In a two-pole 1000 V DC breaker, this half closes one pole and lies against the other. Datum, in mm: x from the pole's middle towards the other pole, y from the rail's middle, z from the back.
- Meet the base at x 0 up to z 44, across the wire mouths at y ±39. Above that, fill its side opening: y ±21.85, up to z 64.35, x 7.5 to 8.7.
- Take the base's laps, which cross the seam: a lip 0.9 mm thick along the back, to x 8.1, and sleeves 3.7 mm across round the lower four rivets, to x 6.5.
- Close the base's top, at z 65, beside the handle's drum: y 2.95 to 16.05, from x 5.15.
- Leave the 35 mm rail its recess, up to z 5.1, and guide half of its 10 mm wide clip, at z 1.2 to 3.9.
- Hold the free ends of 2 mm shafts, reaching x 7, at (y, z) = (−7, 46) and (9.5, 62.6).
- Take the pull of 2 mm rivets at (±18.7, 61.6), (±25.8, 41.5), (±35, 13); the other pole bears at x 8.9.
- Pass a 3 mm trip bar at (2.9, 49.8), which swings −9° to +32° about (−7, 46).
- Back a window at x 1.9 to 6.7, y −10.3, under a flag, inner radius 16 about (−7, 46).
- Arcs inside; up to 60 °C.
- Yearly need: 500,000.

I mould the cover in flame-retardant PA6, with a 1.2 mm side wall. Rivet holes, shaft holes and trip slot all run along x, and the wire mouths lie on the seam, so the tool opens with a straight pull.

The shafts already stand in the base when the cover comes down. Its holes are therefore 2.1 mm, with a 0.4 mm chamfer to find both ends.

The slot for the trip bar is an arc 3.8 mm wide, which leaves 0.4 mm on each side of the bar.

Most of the side wall lies at x 8.7, 0.2 mm short of the other pole's bearing plane. Pads 3.6 mm across fill that step at the upper four rivets, since their pull would otherwise bow the wall. The lower two pass through a raised band.

A fixed rib at 15 mm radius stands 0.4 mm under the flag's path. When the flag is away, the window shows this plain field.

The part in build123d (millimetres):

```python
"""Inner cover."""

from contextlib import contextmanager
from math import atan2, cos, degrees, dist, radians, sin, tan
from build123d import *

CUT = Mode.SUBTRACT
DRAFT = 0.5
PLAY = 0.1
WALL = 1.2
LEAD_IN = 0.4
PITCH = 17.8
HALF, SIDE, FLOOR = PITCH / 2, 8.7, 7.5  # x of the raised band, of the side, and of the side's inner face
FOOT, END, NOSE, SHOULDER, TOP = 37, 39, 22.5, 44, 65
NOSE_RADII, REBATE, EDGE = (3, 1.2), 0.65, 0.4
END_PROFILE = [(FOOT, 0), (FOOT, 9.7), (END, 17.3), (END, 24.7), (40.1, 27.2), (40.1, 31.2), (END, 33.7), (END, SHOULDER)]
BAND, BAND_RADIUS = [(41, 17.3), (31.5, 17.3), (26, 11)], 7
LABEL, LABEL_DEPTH = (-12.5, 43.3, 8.4, 53.1), 0.2
RAIL, RAIL_FLOOR, RAIL_LIP = 35.3 / 2, 5.1, 3.9  # EN 60715 top-hat rail 35 x 7.5
HOOK_REACH, CLIP_FOOT = 1.3, 20.1
RIVETS = [(s * y, z) for y, z in [(18.7, 61.6), (25.8, 41.5), (35, 13)] for s in (-1, 1)]
RIVET_D = 2
RIVET_SEAT = 7.6
RIVET_BOSS = 2.6
COUNTERBORE = 3.6
CHEEK_R, CHEEK_IN, CHEEK_OUT = 7, 5.15, 8.2
BOSS_X, BOSS_D, SHAFT_D, SHAFT_L = 5.1, 4.2, 2, 14
ARROW = [(-2.4, -2.3), (2.4, -2.3), (4.2, 0), (2.4, 2.3), (-2.4, 2.3)]
EXHAUST, EXHAUST_W = (34, 7, 38, 9.4), 8
BACK_T, LAP_T, BACK_LAP, LAP_END, SLEEVE_LAP, SLEEVE_OD = 1.7, 0.9, 8.1, 33, 6.5, 3.7  # the back wall, and the laps across the seam
TERMINAL, SCREW_HOLE, DISH_W, DISH_DEPTH, ROOF = 32.3, 6.8, 12.2, 0.8, 42.3
MOUTH, FUNNEL = (3.9, 18.6), (5.1, 17.7)  # half width and sill, inside and outside
TONGUE_Z = 27.6
COPPER_T = 1.2
NECK_W = 6.2
EAR_Z = 30
NOTCHES = [((37.9, EAR_Z, 41, 31.8), 4.4), ((36, 26, 41, 29.7), NECK_W / 2 + PLAY), ((37.9, 29, 41, 31), NECK_W / 2 + PLAY)]
HANDLE = (9.5, 62.6)
DRUM_GAP = 6.55  # half the length of its opening
MAIN = (-7, 46)
LINK_ROOM = [(1, 63.3), (4.7, 66), (6, 63.3)]
FLAG_ROOM = 4
FIELD_R = 15
FIELD_ARC = (94, 110)
TRIP_ANGLE = 9
TRIP_PIN = (9.9, 3.8)
TRIP_BAR_D = 3
CARRIER_SWING = 32
FRONT, AXIS_Z = 1, 37.5  # face of fixed contact and yoke; axis of the solenoid
ADJUSTER = (-2.8, 5.6)
YOKE_T = 1
BOBBIN_D = 7.2
CORE_L = 5
PLUNGER_L = 9.4
STROKE = 3.7
BOBBIN_L = CORE_L + STROKE + PLUNGER_L + 1
BOBBIN_END, BOBBIN_SEAT = FRONT + YOKE_T + BOBBIN_L, AXIS_Z - (BOBBIN_D + PLAY) / 2
CHUTE = (16, 16.2)
FIBRE_H = 16.4
MAGNET = (-11, 13)
MAGNET_L = 10
POLE_T = 1
POLE_PLATE = [(-3.3, -3.3), (13.5, -3.3), (13.5, 8), (8.5, 8), (8.5, 17), (1, 17), (-3.3, 4)]  # 5.5 short of the chute
FENCE_T, PEGS, PEG_D = 1, [(-4, 16.5), (16.2, 2)], 2  # the rear peg stands in the eye of the braids' loops
CLIP_W = 10
CLIP_Z = 1.2
CLIP_WEB = 2.3
WEDGE_W = 2
CLIP_SPRING, CLIP_GATE = (24, 3.7), 34
TERMINAL_RIBS = [(26.9, 16.5, 28.1, 26.95), (26.9, 28.25, 28.1, 41), (26.9, 16.5, 38.2, 17.7), (36.5, 29.6, 38.2, 33)]
RIBS = [(10, 25.85, 27.5, 26.95), (7, 45.3, 14, 46.5), (29, 6, 30.2, 13.5), (24.2, 7.9, 26.8, 9.2), (25.6, 6, 26.8, 9.2),
        (BOBBIN_END + PLAY, BOBBIN_SEAT - WALL, BOBBIN_END + WALL + PLAY, 39.5), (17.5, BOBBIN_SEAT - WALL, BOBBIN_END + WALL, BOBBIN_SEAT)]
CHUTE_SEATS = [(CHUTE[0] - 4, CHUTE[1] + s * (FIBRE_H / 2 + 2 * PLAY), CHUTE[0] + 4, CHUTE[1] + s * (FIBRE_H / 2 + 2)) for s in (-1, 1)]
PADS = {6.2: [(s * TERMINAL + y - 0.5, 17.5, s * TERMINAL + y + 0.5, 39) for s in (-1, 1) for y in (-2.6, 2.6)] + CHUTE_SEATS,  # by the x of their tops
        5.1: [(0, 41, 2, 42.2), (15.7, 41, 17.7, 42.2), (6.7, 8, 7.9, 23), (3, 13.5, 7, 16.5), (24.2, 9, 25.3, 23)],
        4.1: [(s * 36.5, 17.5, s * 38.2, 21) for s in (-1, 1)],
        3.8: [(-0.25, 23.8, 0.95, 35), (0, 23.8, 3, 24.95), (2.25, 23.8, 3.45, 27.3), (-25.2, 8, -24, 24), (-28.1, 8, -26.9, 17)]
        + [(s * 26.9, 26, s * 28.1, 29) for s in (-1, 1)]}


def at_angle(radius, angle, about=(0, 0)):
    return about[0] + radius * cos(radians(angle)), about[1] + radius * sin(radians(angle))


def shifted(point, by):
    return point[0] + by[0], point[1] + by[1]


def bearing(point, start=(0, 0)):
    return degrees(atan2(point[1] - start[1], point[0] - start[0]))


def turned(point, angle, about=(0, 0)):
    return at_angle(dist(point, about), bearing(point, about) + angle, about)


@contextmanager
def layer(start, end, mode=Mode.ADD, true_at=None, plane=Plane.YZ, angle=DRAFT):
    """Sketch on the plane, extruded from start to end; it narrows that way by the draft angle."""
    with BuildSketch(plane.offset(start), mode=Mode.PRIVATE) as profile:
        yield profile
    neutral = Plane(plane.offset(start if true_at is None else true_at).origin, z_dir=plane.z_dir * (end - start))
    solids = extrude(profile.sketch, end - start, mode=Mode.PRIVATE).solids()
    add([s.draft(s.faces() - s.faces().filter_by(plane), neutral, angle) if angle else s for s in solids], mode=mode)


def boxes(*spans, radius=0, mode=Mode.ADD):
    for y0, z0, y1, z1 in spans:
        with Locations(((y0 + y1) / 2, (z0 + z1) / 2)):
            size = abs(y1 - y0), abs(z1 - z0)
            RectangleRounded(*size, radius, mode=mode) if radius else Rectangle(*size, mode=mode)


def discs(diameter, *centres, mode=Mode.ADD):
    with Locations(*centres or [(0, 0)]):
        Circle(diameter / 2, mode=mode)


def arc_band(radius, angles):
    SlotArc(Edge.make_circle(radius, start_angle=angles[0], end_angle=angles[1]), WALL)


def both_ends(spans):
    return [(s * y0, z0, s * y1, z1) for y0, z0, y1, z1 in spans for s in (-1, 1)]


def body_outline():
    hook = [(-RAIL, RAIL_FLOOR), (-RAIL, RAIL_LIP), (HOOK_REACH - RAIL, RAIL_LIP), (HOOK_REACH - RAIL, 1.3), (-RAIL, 0)]
    foot = [(CLIP_FOOT + 1.5, 0), (CLIP_FOOT, 1.5), (CLIP_FOOT, RAIL_FLOOR)]
    Polygon(*END_PROFILE, *[(-y, z) for y, z in END_PROFILE[::-1]], *hook[::-1], *foot[::-1], align=None)
    fillet([v for v in vertices() if v.Y in (0, SHOULDER)], 0.8)


def nose_outline(inset=0):
    boxes((inset - NOSE, SHOULDER - 1, NOSE - inset, TOP - inset))
    for y, radius in zip((-NOSE, NOSE), NOSE_RADII):
        fillet(vertices().sort_by_distance((y, TOP, 0))[0], radius - inset)


def room_outline():
    (nose_y, nose_z), (mid_y, mid_z), inside = RIVETS[1], RIVETS[3], WALL + PLAY
    corners = (nose_y - RIVET_BOSS, nose_z - RIVET_BOSS), (mid_y - RIVET_BOSS, mid_z - RIVET_BOSS)
    wall = [(FOOT - inside, 9.9), (END - inside, 17.5), (END - inside, ROOF), (mid_y + RIVET_BOSS, ROOF), (mid_y + RIVET_BOSS, mid_z - 1),
            (mid_y + 1.8, corners[1][1]), corners[1], (corners[1][0], SHOULDER - inside), (NOSE - inside, SHOULDER - inside),
            (NOSE - inside, corners[0][1]), corners[0], (corners[0][0], TOP - inside)]
    back = [(inside - FOOT, BACK_T), (-RAIL - BACK_T, BACK_T), (-RAIL - BACK_T, RAIL_FLOOR + BACK_T), (FOOT - inside, RAIL_FLOOR + BACK_T)]
    Polygon(*wall, *[(-y, z) for y, z in wall[::-1]], *back, align=None)
    for side, (y, z), radius in (-1, corners[0], FLAG_ROOM), (-1, corners[1], RIVET_BOSS), (1, corners[1], RIVET_BOSS):
        fillet(vertices().sort_by_distance((side * y, z, 0))[0], radius)
    discs(2 * RIVET_BOSS, *RIVETS[4:], mode=CUT)


def pole_outline(margin=0, at=(0, 0)):
    Polygon(*[shifted(p, at) for p in POLE_PLATE], align=None)
    if margin:
        offset(amount=margin, kind=Kind.INTERSECTION)
    fillet(vertices(), 1)


def mouth_outline(half_width, sill):
    slope, top = half_width * tan(radians(DRAFT)), TONGUE_Z - COPPER_T / 2
    Polygon((0, sill), (0, top), (-half_width, top - slope), (-half_width, sill + slope), align=None)
    fillet(vertices().sort_by_distance((-half_width, sill, 0))[0], 1)


def terminal_openings():
    """Wire mouths, screw holes in their dishes and notches for the tongues' lips, at both ends."""
    with BuildPart() as openings:
        for y, size in (END - WALL, MOUTH), (END, FUNNEL):
            with BuildSketch(Plane.XZ.offset(y)):
                mouth_outline(*size)
        loft()
        with layer(END - WALL, END - 2, plane=Plane.XZ, angle=0):
            mouth_outline(*MOUTH)
        with layer(END, END + 2, plane=Plane.XZ, angle=0):
            mouth_outline(*FUNNEL)
        with layer(0.4, -DISH_DEPTH, true_at=0, plane=Plane.XY.offset(SHOULDER).rotated((0, DRAFT, 0)), angle=60):
            SlotCenterPoint((0, -END), (0, -TERMINAL), DISH_W)
        with Locations((0, -TERMINAL, SHOULDER)):
            Cylinder(SCREW_HOLE / 2, 5)
        mirror(about=Plane.XZ)
        for notch, half_width in NOTCHES:
            with layer(0, -half_width):
                boxes(*both_ends([notch]))
    return openings.part


def shaft_boss(centre, is_base):
    """The shaft sits in the base without play, so that it stands upright for the cover."""
    with layer(-FLOOR, -BOSS_X):
        discs(BOSS_D, centre)
    with layer(-BOSS_X, -SHAFT_L / 2 - 2 * PLAY, CUT, angle=0):
        discs(SHAFT_D if is_base else SHAFT_D + PLAY, centre)
    chamfer(edges().filter_by(GeomType.CIRCLE).sort_by_distance((-BOSS_X, *centre))[0], LEAD_IN)


def half_shell(is_base, inner):
    """What base and cover share, drawn as the -x half. An inner half lies against the other pole."""
    with BuildPart() as shell:
        with layer(0, -SIDE):
            body_outline()
        with layer(SIDE if is_base else -FLOOR, -SIDE, true_at=0 if is_base else None):
            nose_outline(0 if is_base else REBATE + PLAY)
        fillet(faces().sort_by(Axis.X)[0].edges(), EDGE)
        with BuildSketch(mode=Mode.PRIVATE) as band:
            Polygon(*BAND, *[(-y, z) for y, z in BAND[::-1]], (-BAND[0][0], -1), (BAND[0][0], -1), align=None)
            fillet(vertices().filter_by_position(Axis.X, -END, END), BAND_RADIUS)
        with layer(0, -HALF):
            body_outline()
            add(band.sketch, mode=Mode.INTERSECT)
        with layer(0, WEDGE_W + 0.4 - CLIP_W / 2):  # ledge that bounds the rail recess
            boxes((RAIL, RAIL_LIP + PLAY, CLIP_FOOT + 1, RAIL_FLOOR + 0.5))
        with layer(SIDE, -FLOOR, CUT, true_at=-FLOOR):
            room_outline()

        with BuildPart():  # ribs, pads and bosses that seat the inner pieces
            with layer(-FLOOR, WALL + LEAD_IN - MAGNET_L / 2, angle=0):
                discs(PEG_D, *[shifted(p, MAGNET) for p in PEGS])
            chamfer(edges().group_by(Axis.X)[-1], LEAD_IN)
            shaft_boss(MAIN, is_base)
            with layer(-FLOOR, -MAGNET_L / 2):  # fence that shuts the pole plate in under its shield
                pole_outline(FENCE_T, MAGNET)
            for margin, x in (PLAY, -MAGNET_L / 2 - POLE_T - PLAY / 2), (-0.5, -FLOOR):
                with layer(-MAGNET_L / 2, x, CUT):
                    pole_outline(margin, MAGNET)
            for x, pads in PADS.items():
                with layer(-FLOOR, -x):
                    boxes(*pads)
            with layer(-FLOOR, 0):
                boxes(*both_ends(TERMINAL_RIBS), *RIBS)

        add(terminal_openings(), mode=CUT)
        with BuildPart(mode=CUT):
            with layer(0, -CLIP_W / 2 - 2 * PLAY, true_at=-CLIP_W / 2):  # guide of the rail clip
                boxes((CLIP_FOOT - 1, CLIP_Z - 2 * PLAY, CLIP_GATE, RAIL_LIP + PLAY / 2), (CLIP_GATE, CLIP_Z - 2 * PLAY, END, CLIP_WEB + PLAY))
            with layer(0, -FLOOR):
                boxes((CLIP_SPRING[0] - 2, CLIP_WEB, CLIP_GATE, RAIL_FLOOR))
            with layer(0, -EXHAUST_W / 2):
                boxes(EXHAUST)
            if inner:  # slot of the trip pin
                with layer(-FLOOR, -HALF, angle=0):
                    ends = [shifted(turned(TRIP_PIN, a), MAIN) for a in (-TRIP_ANGLE, 0, CARRIER_SWING)]
                    SlotArc(Edge.make_three_point_arc(*ends), TRIP_BAR_D + 0.8)
            else:
                with layer(-HALF, -RIVET_SEAT, true_at=-RIVET_SEAT, angle=8):
                    discs(COUNTERBORE, *RIVETS)
                with layer(-HALF, LABEL_DEPTH - SIDE, angle=0):
                    boxes(LABEL, radius=0.8)
        if inner:  # pads that take the rivets' pull
            with layer(EDGE - SIDE, -HALF, angle=0):
                discs(COUNTERBORE, *RIVETS[:4])
    return shell.part


def rivet_holes():
    with layer(HALF, -HALF, CUT, true_at=-HALF):
        discs(RIVET_D + 1.5 * PLAY, *RIVETS)


def cheek(is_base):
    """Hollow cheek beside the handle's drum, with its hole for the pin of a lock-off clip."""
    with BuildPart(mode=Mode.PRIVATE) as dome:
        with layer(-CHEEK_IN, -CHEEK_OUT):
            discs(2 * CHEEK_R, HANDLE)
        fillet(faces().sort_by(Axis.X)[0].edges(), 0.6)
        with layer(0, -HALF, Mode.INTERSECT, angle=0):
            boxes((HANDLE[0] - DRUM_GAP, TOP - 0.3, HANDLE[0] + DRUM_GAP, TOP + CHEEK_R))
    add(dome.part)
    with layer(-CHEEK_IN, 1 - CHEEK_OUT, CUT):
        discs(2 * (CHEEK_R - 1), HANDLE)
        Polygon(*LINK_ROOM, align=None)
    shaft_boss(HANDLE, is_base)
    with layer(-HALF, -CHEEK_IN, CUT, angle=0):
        discs(1, (HANDLE[0], TOP + 2.7))


def rivet_sleeves(play):
    """They reach across the seam into the cover, and keep the terminals over 8 from the rivets."""
    discs(SLEEVE_OD + 3 * play, *RIVETS[2:4])
    discs(SLEEVE_OD + 6 * play, *RIVETS[4:])


def back_lip(play):
    """It laps the seam along the back and round the fixed hook, into a groove of the cover: 14 of creepage to the rail."""
    outer, inner = BACK_T - LAP_T - play, BACK_T + 4 * play
    Polygon((LAP_END + play, RAIL_FLOOR + outer), (LAP_END + play, RAIL_FLOOR + inner), (-RAIL - inner, RAIL_FLOOR + inner), (-RAIL - inner, inner),
            (-LAP_END - play, inner), (-LAP_END - play, outer), (-RAIL - outer, outer), (-RAIL - outer, RAIL_FLOOR + outer), align=None)


def arrow_recess(mode=CUT, reach=1):
    with layer(FOOT + reach, FOOT - 0.3, mode, plane=Plane.XZ, true_at=FOOT), Locations(ADJUSTER):
        Polygon(*ARROW, align=None)
        fillet(vertices().group_by(Axis.X)[0], 2)


inner = True

with BuildPart() as cover:
    add(half_shell(False, inner))
    with layer(-FLOOR, WALL - RIVET_SEAT):  # rivet bosses
        discs(COUNTERBORE + 0.6, *RIVETS[:2])
    rivet_holes()
    for x, z in (CHEEK_IN, TOP - REBATE - PLAY), (FLOOR, TOP - WALL):  # foot of the cheek, which fills the opening in the base
        with layer(-x, -SIDE, angle=0):
            boxes((HANDLE[0] - DRUM_GAP, z, HANDLE[0] + DRUM_GAP, TOP + PLAY))
    with layer(0, -BACK_LAP - PLAY, CUT):
        back_lip(PLAY / 2)
    with layer(0, -SLEEVE_LAP - PLAY, CUT):
        rivet_sleeves(PLAY / 2)
    cheek(False)
    with layer(-FLOOR, -1.5), Locations(MAIN):
        arc_band(FIELD_R, FIELD_ARC)
    mirror(about=Plane.YZ, mode=Mode.REPLACE)
    arrow_recess()

result = cover.part
```
